In a band hoist each of the two reels carries one pole of a 24 V supply and sits on a plastic sleeve on the shaft. To level the load, a reel is turned on its sleeve and locked again. This part gives the locking screws something hard to bear on.

- Reel bore: 40 mm. Two M6 set screws, 90° apart, press inward 5.5 mm from the reel's inner end.
- The sleeve, acetal and 39.85 mm across, begins 11.5 mm from that end. Its end face may be drilled at radii from 13 to 18 mm.
- The shaft is 20 mm here and at chassis potential: keep at least 1 mm away.
- While being fitted, the part passes over a key 6 mm wide that stands up to a radius of 11.5 mm.
- Torque between reel and sleeve: 8 Nm from a full load at rest, and up to 22.5 Nm when the hoist's brake, which holds 45 Nm at the two reels, stops a moving one.
- The part should also centre the reel.
- Two per hoist, 2,000 a year.

Set screws would sink into acetal and work loose, so the sleeve gets a steel end. A ring turned from free-cutting steel is enough, 11.5 long to fill the space up to the sleeve.

Its outside is 39.96, only 0.04 under the reel's bore, so the ring and not the looser sleeve centres the reel. The bore is 23, which leaves 1.5 mm of air round the shaft; the ring is live through its screws. A notch 7 wide and 1.3 deep in the bore lets it slide on over the key. Its angle is set by the pins in the sleeve, so a notch of 6, no wider than the key, could jam; at 7 there is 0.5 of play on each side.

Four 4 mm holes at a radius of 15.5 take pins into the sleeve's end. At 22.5 Nm each pin carries 22.5 / 0.0155 / 4 = 363 N, which the plastic bears if the pins go in deep: at 12.5 mm the mean pressure is 363 / (4 x 12.5) = 7.3 MPa, and acetal yields at some 60. The holes are 45° off the notch, where the ring is whole.

CAD program (CadQuery, mm):

```python
"""Lock ring. Pinned to the sleeve and clear of the shaft, it takes the set screws by which a reel is levelled and locked."""

import cadquery as cq

KEYS = {14: (5, 12, 3, 2.3), 18: (6, 14, 3.5, 2.8), 20: (6, 14, 3.5, 2.8)}  # DIN 6885, by shaft: width, length, depth in shaft and in hub
SHAFT_D = 20
SLEEVE_D = 40
LOCK_L = 11.5
LOCK_PIN_R = 15.5


def hub_keyway(d, length, play=0):
    width, _, _, deep = KEYS[d]
    return cq.Workplane("XY").box(width + play, d / 2 + deep, length, centered=(True, False, False))


r = SLEEVE_D / 2 - 0.02
lock = (
    cq.Workplane("XY")
    .circle(r)
    .circle(11.5)
    .extrude(LOCK_L)
    .edges("%CIRCLE")
    .edges(cq.selectors.RadiusNthSelector(-1))
    .chamfer(0.5)
    .polarArray(LOCK_PIN_R, 45, 360, 4)
    .circle(4 / 2)
    .cutBlind(LOCK_L)
    .cut(hub_keyway(SHAFT_D, LOCK_L, play=1))  # for the key that it passes over while being fitted, at an angle set by the pins; in place it stands clear of it
)

result = lock
```
